We need the panel that closes the back of a small camera drone, 100,000 a year. Datum: floor, centre line, y negative toward the nose.

The shell's opening is symmetrical. Its half width is 12.0 mm at y -8, 13.9 at -32, 18.7 at -48, 27.3 at -62 and 33 at -70, then open to the nose. The back around it is 64.6 mm high at y -8, 61.9 at -62 and 56.6 at -76. At the front the panel meets the fascia's edge: z 51.0 out to x ±15.8, rising to 56.2 at ±19.4.

Five frames, 1.25 thick, cross below at y -13.5, -21, -34, -47 and -61. Screws of 1.7 mm come up through seats at z 56.2, at x 0, y -21 and -47, and end at z 59.6. Two more come up at x ±13, y -79.9, through 3.25 mm holes in fascia lugs 1.2 mm thick whose tops lie at z 45.2, and end at z 47.8.

A thumb presses with 30 N at y -17. No fastener may show.

The thumb lands between two frames 7.5 mm apart, so the panel can be a thin ABS moulding that rests on all five. Its walls are 1.25 mm, and the sunk middle is about 1.4, or 1.0 under its grooves. A strip 12 mm wide and 1.0 thick sees 30 x 7.5/4 = 56 N mm, or 28 MPa, below the 40 or so at which ABS yields.

The edge stands 0.1 mm inside the opening. Two 3.8 mm bosses reach down to the seats at z 56.2, with blind pilots for the screws, so the outside stays closed. At the nose, two longer bosses bear on the fascia's lugs. Their 3.1 mm spigots enter the lug holes and locate the fascia before the screws clamp it.

The middle is an arc of 220 mm radius with five lengthwise grooves, 0.35 deep. They are styling, as is the sunk border.

The part in CadQuery (millimetres):

```python
"""Top panel."""

import math
import cadquery as cq

WALL = 1.1
DRAFT = 1.0
RIB_DRAFT = 0.6
FAR = 120  # reaches past any piece
LEAD_IN = 0.3  # chamfer on posts, bores and spigots
RELIEF, LINE_W = 0.25, 0.5  # depth of the styling steps and lines, and a line's width
PILOT = 1.3
BOSS = 3.8
SHELL_ROWS = [
    (-90, 0.2, 10.0, 54.6, 31.0, 54.4, 0.90, 31.0, 46.0, 31.2, 41.0),
    (-76, 0.2, 10.0, 59.0, 31.0, 59.2, 0.90, 31.0, 47.5, 31.2, 42.5),
    (-62, 0.2, 10.0, 61.9, 30.9, 62.2, 0.90, 31.0, 48.0, 31.2, 43.0),
    (-50, 0.3, 10.0, 63.2, 29.8, 62.8, 0.80, 30.9, 48.0, 31.1, 43.0),
    (-41, 0.4, 10.0, 63.8, 27.4, 63.2, 0.73, 30.3, 48.6, 30.6, 43.0),
    (-35, 0.4, 10.0, 64.1, 24.0, 63.5, 0.69, 28.0, 51.6, 28.4, 43.0),
    (-30, 0.4, 10.0, 64.3, 20.0, 63.7, 0.67, 24.0, 56.5, 24.6, 43.0),
    (-24, 0.4, 10.0, 64.5, 17.0, 63.9, 0.67, 21.0, 59.2, 21.8, 43.0),
    (-15, 0.4, 10.2, 64.6, 15.0, 64.0, 0.67, 18.7, 61.0, 20.5, 43.0),
    (-6, 0.4, 10.7, 64.6, 14.4, 63.8, 0.67, 17.4, 61.5, 20.4, 42.0),
    (6, 0.5, 11.4, 64.2, 14.3, 63.0, 0.67, 16.7, 61.1, 22.3, 39.2),
    (18, 0.5, 11.7, 63.6, 14.4, 62.1, 0.67, 16.6, 60.0, 26.1, 37.0),
    (29, 0.5, 11.6, 62.9, 14.5, 60.8, 0.67, 16.8, 58.0, 30.7, 35.6),
    (33, 0.5, 11.6, 62.6, 14.6, 60.3, 0.67, 16.8, 57.2, 31.8, 35.4),
    (46, 0.5, 11.5, 61.4, 14.7, 58.1, 0.67, 17.1, 54.2, 31.8, 35.8),
    (58, 0.5, 11.2, 59.9, 14.8, 55.8, 0.67, 17.5, 51.0, 31.6, 35.6),
]
SHELL_STEP = 3.7
FLANK_HOLLOW = 0.24
SEAM_HIGH = 50.4
TAIL_SIDE = [(55.2, 15), (53.0, 51.5), (50.8, 58.6), (42.0, 64.0)]  # (y, z)
LIP_Z = 42.8
NOSE_SIDE = [(-86.2, 38), (-84.5, 48.6), (-83.4, 51.4), (-81.4, 53.9), (-77.5, 55.7), (-60, 66)]  # (y, z)
FACET_TURN = 40.5
FACET_SIDE = [(-81.0, 38), (-71.1, 56.4), (-69.6, 58.6), (-67.4, 60.2), (-64.4, 61.4), (-52, 66)]  # (y, z), turned by FACET_TURN
FASCIA_TOP = 56.2
FASCIA_EDGE = [(15.8, 51.0), (17.6, 55.0), (19.4, FASCIA_TOP), (40, FASCIA_TOP)]  # (x, z)
NOSE_SCREW = (13, -79.9)
NOSE_BOSS = 4.4
NOSE_SPIGOT = 3.1
LUG_Z = (44.0, 45.2)
PANEL_EDGE = [(12.0, -8), (12.3, -16), (12.9, -24), (13.9, -32), (15.7, -40), (18.7, -48), (23.1, -56), (27.3, -62), (33, -70)]
PANEL_T, PANEL_GAP = 1.25, 0.1
CHANNEL_HALF, CHANNEL_R, CHANNEL_CREST = 11.0, 220, (-12, 64.2)  # the ribbed floor is an arc about its crest (y, z)
GROOVES, GROOVE_PITCH, GROOVE_SIZE, GROOVE_END = 5, 4.6, (1.2, 0.35), -77.2
PANEL_BORDER, BROW = 1.4, [(7.5, -77.0), (11.5, -77.9), (14.4, -80.2), (16.2, -83.4)]  # the sunk band round its edge, and the line over the nose
PANEL_SCREW_YS = (-21, -47)
EAR_Z = 17.8


def slope(angle):
    return math.tan(math.radians(angle))


def turned(point, angle, about=(0, 0)):
    c, s = math.cos(math.radians(angle)), math.sin(math.radians(angle))
    return about[0] + c * point[0] - s * point[1], about[1] + s * point[0] + c * point[1]


def both_sides(half):
    return [*half, *[(-x, y) for x, y in reversed(half)]]


def mitres(points):
    """For each corner of an outline, the step that moves both its sides outward by 1."""
    sides = list(zip(points, [*points[1:], points[0]]))
    way = math.copysign(1, sum(a[0] * b[1] - b[0] * a[1] for a, b in sides))
    normals = [(way * (b[1] - a[1]) / math.dist(a, b), way * (a[0] - b[0]) / math.dist(a, b)) for a, b in sides]
    return [tuple((p + q) / (1 + m[0] * n[0] + m[1] * n[1]) for p, q in zip(m, n)) for m, n in zip([normals[-1], *normals], normals)]


def grown(points, by):
    return [(x + by * dx, y + by * dy) for (x, y), (dx, dy) in zip(points, mitres(points))]


def eased(rows, step):
    """Rows at even steps, on curves that pass through the given rows and never overshoot them."""
    rates = [[(v - u) / (b[0] - a[0]) for u, v in zip(a, b)] for a, b in zip(rows, rows[1:])]
    slopes = [rates[0], *([2 * p * q / (p + q) if p * q > 0 else 0 for p, q in zip(a, b)] for a, b in zip(rates, rates[1:])), rates[-1]]
    count, out = round((rows[-1][0] - rows[0][0]) / step), []
    for i in range(count + 1):
        at = rows[0][0] + (rows[-1][0] - rows[0][0]) * i / count
        k = max(j for j in range(len(rows) - 1) if rows[j][0] <= at)
        h = rows[k + 1][0] - rows[k][0]
        t = (at - rows[k][0]) / h
        out.append([(1 + 2 * t) * (1 - t) ** 2 * a + t * (1 - t) ** 2 * h * p + t * t * (3 - 2 * t) * b + t * t * (t - 1) * h * q
                    for a, b, p, q in zip(rows[k], rows[k + 1], slopes[k], slopes[k + 1])])
    return out


def curves(*spans):
    """A closed wire of lines (two points) and Bezier curves (more)."""
    spans = [[cq.Vector(*p) for p in s] for s in spans]
    return cq.Wire.assembleEdges([cq.Edge.makeLine(*s) if len(s) == 2 else cq.Edge.makeBezier(s) for s in spans])


SIDE = "YZ"  # outlines in (y, z), drawn along x
END = "XZ"  # outlines in (x, z), drawn toward the nose
FACET = cq.Plane((0, 0, 0), (*turned((0, 1), FACET_TURN), 0), (*turned((1, 0), FACET_TURN), 0))  # SIDE, turned to the left headlight


def prism(outline, start, stop, plane="XY"):
    """An outline drawn from start to stop along the plane's normal."""
    return cq.Workplane(plane).workplane(offset=start).polyline(outline).close().extrude(stop - start)


def post(d, start, stop, draft, at):
    """A round of diameter d at start, drawn up to stop; it narrows by the draft."""
    length = stop - start
    return cq.Solid.makeCone(d / 2, d / 2 - length * slope(draft), length, cq.Vector(*at, start))


def ribbon(line, width):
    """The outline of a band along a polyline that runs mostly along x."""
    return [*((x, y + width / 2) for x, y in line), *((x, y - width / 2) for x, y in reversed(line))]


def canopy(inset=0.0):
    """The smooth body that shell, panel and fascia are cut from: back, shoulders, hollow flanks and ears."""
    rows, nets = eased(SHELL_ROWS, SHELL_STEP), []
    for y, crown, xt, zt, xk, zk, full, xc, zc, xe, ze in rows:
        half = [(xt, zt), (xt + full * (xk - xt), zt + full * (zk - zt)), (xc + full * (xk - xc), zc + full * (zk - zc)), (xc, zc),
                (xc + FLANK_HOLLOW * (xe - xc), ze + FLANK_HOLLOW * (zc - ze)), (xe, ze), (xe + (ze - EAR_Z) * slope(DRAFT), EAR_Z)]
        nets.append([(0, zt + 2 * crown), *both_sides(half)])
    sections = []
    for k, net in enumerate(nets):
        before, after = max(k - 1, 0), min(k + 1, len(rows) - 1)
        points = []
        for p, m, a, b in zip(net, mitres(net), nets[before], nets[after]):
            lean = ((b[0] - a[0]) * m[0] + (b[1] - a[1]) * m[1]) / math.hypot(*m) / (rows[after][0] - rows[before][0])
            points.append((p[0] - inset * math.hypot(1, lean) * m[0], rows[k][0], max(p[1] - inset * math.hypot(1, lean) * m[1], EAR_Z)))
        for i in (7, 8):
            points[i] = (*points[i][:2], EAR_Z + inset)
        sections.append(curves([points[14], points[0], points[1]], *(points[i:j + 1] for i, j in ((1, 4), (4, 6), (6, 7), (7, 8), (8, 9), (9, 11), (11, 14)))))
    return cq.Workplane(obj=cq.Solid.makeLoft(sections))


def nose_outline(profile):
    return [*profile, (FAR, profile[-1][1] + 5), (FAR, 0), (profile[0][0] - 1, 0)]


def behind(profile, inset, plane):
    """All that lies behind a nose profile."""
    return prism(grown(nose_outline(profile), -inset), -2 * FAR, 2 * FAR, plane)


def ends(inset=0.0):
    """The faceted room between nose and tail."""
    facet = behind(FACET_SIDE, inset, FACET)
    side = [*NOSE_SIDE, *reversed(TAIL_SIDE), (NOSE_SIDE[0][0] - 1, TAIL_SIDE[0][1])]
    return prism(grown(side, -inset), -40, 40, SIDE).intersect(facet).intersect(facet.mirror("YZ"))


def panel_plan(gap, z0):
    """The top panel's waisted outline, upward from z0."""
    edge = [(x - gap, y - gap) for x, y in PANEL_EDGE]
    end_x, end_y = edge[-1]
    return (
        cq.Workplane("XY", origin=(0, 0, z0))
        .spline(edge)
        .lineTo(end_x, -FAR)
        .lineTo(-end_x, -FAR)
        .lineTo(-end_x, end_y)
        .spline([(-x, y) for x, y in reversed(edge)])
        .close()
        .extrude(20)
    )


def channel_angle(y):
    return math.degrees(math.asin((CHANNEL_CREST[0] - y) / CHANNEL_R))


def channel_sweep(outline, end_y):
    """An outline about the channel's crest, swung along its floor to end_y."""
    return (
        cq.Workplane(END, origin=(0, *CHANNEL_CREST))
        .polyline(outline)
        .close()
        .revolve(channel_angle(end_y), (0, -CHANNEL_R), (1, -CHANNEL_R))
    )


def channel(inset=0.0):
    """The sunk middle of the top panel."""
    half, floor = CHANNEL_HALF + 0.3 * inset, -1.1 * inset
    outline = both_sides([(half, floor), (half + 7, floor + 6)])
    room = channel_sweep(outline, NOSE_SIDE[0][0])
    if inset:
        room = room.union(cq.Workplane(END, origin=(0, *CHANNEL_CREST)).polyline(outline).close().extrude(-inset))
    return room


def under_fascia_edge():
    return prism(both_sides([*FASCIA_EDGE, (FASCIA_EDGE[-1][0], LIP_Z)]), -10, FAR, END)


def panel_body(inset=0.0):
    return canopy(inset).intersect(ends(inset)).cut(channel(inset))


def make_top_panel():
    crest_z = CHANNEL_CREST[1]
    # the border and the brow
    lines = (
        panel_plan(-1, SEAM_HIGH)
        .cut(panel_plan(PANEL_BORDER, SEAM_HIGH))
        .union(prism(ribbon(sorted(both_sides(BROW)), 1.3 * LINE_W), SEAM_HIGH, 66))
        .cut(panel_body(RELIEF))
    )
    # they also back the fascia's top edge
    nose_boss = (
        cq.Workplane("XY", origin=(*NOSE_SCREW, LUG_Z[0] + 0.1))
        .circle(NOSE_SPIGOT / 2)
        .extrude(LUG_Z[1] - LUG_Z[0] - 0.1)
        .edges("<Z")
        .chamfer(LEAD_IN)
        .union(post(NOSE_BOSS, LUG_Z[1], FASCIA_TOP, -DRAFT, NOSE_SCREW))
    )
    nose_bosses = nose_boss.union(nose_boss.mirror("YZ")).intersect(panel_body(WALL / 2))

    panel = (
        panel_body()
        .intersect(panel_plan(PANEL_GAP, SEAM_HIGH))
        .cut(panel_body(PANEL_T))
        .cut(under_fascia_edge())
        .cut(lines)
        .union(nose_bosses)
    )
    for side in (1, -1):
        panel = panel.cut(post(PILOT, LUG_Z[0], FASCIA_EDGE[0][1] + 1.5, RIB_DRAFT, (side * NOSE_SCREW[0], NOSE_SCREW[1])))

    groove = channel_sweep(both_sides([(GROOVE_SIZE[0] / 2 - 0.25, -GROOVE_SIZE[1]), (GROOVE_SIZE[0] / 2 + 0.05, 0.1)]), GROOVE_END)
    for i in range(GROOVES):
        panel = panel.cut(groove.translate(((i - (GROOVES - 1) / 2) * GROOVE_PITCH, 0, 0)))

    for y in PANEL_SCREW_YS:
        floor = crest_z - CHANNEL_R * (1 - math.cos(math.radians(channel_angle(y))))
        panel = panel.union(post(BOSS, FASCIA_TOP, floor - 0.6, -DRAFT, (0, y)))
        panel = panel.cut(post(PILOT, FASCIA_TOP, floor - WALL - GROOVE_SIZE[1] / 2, RIB_DRAFT, (0, y)))
    return panel


result = make_top_panel()
```
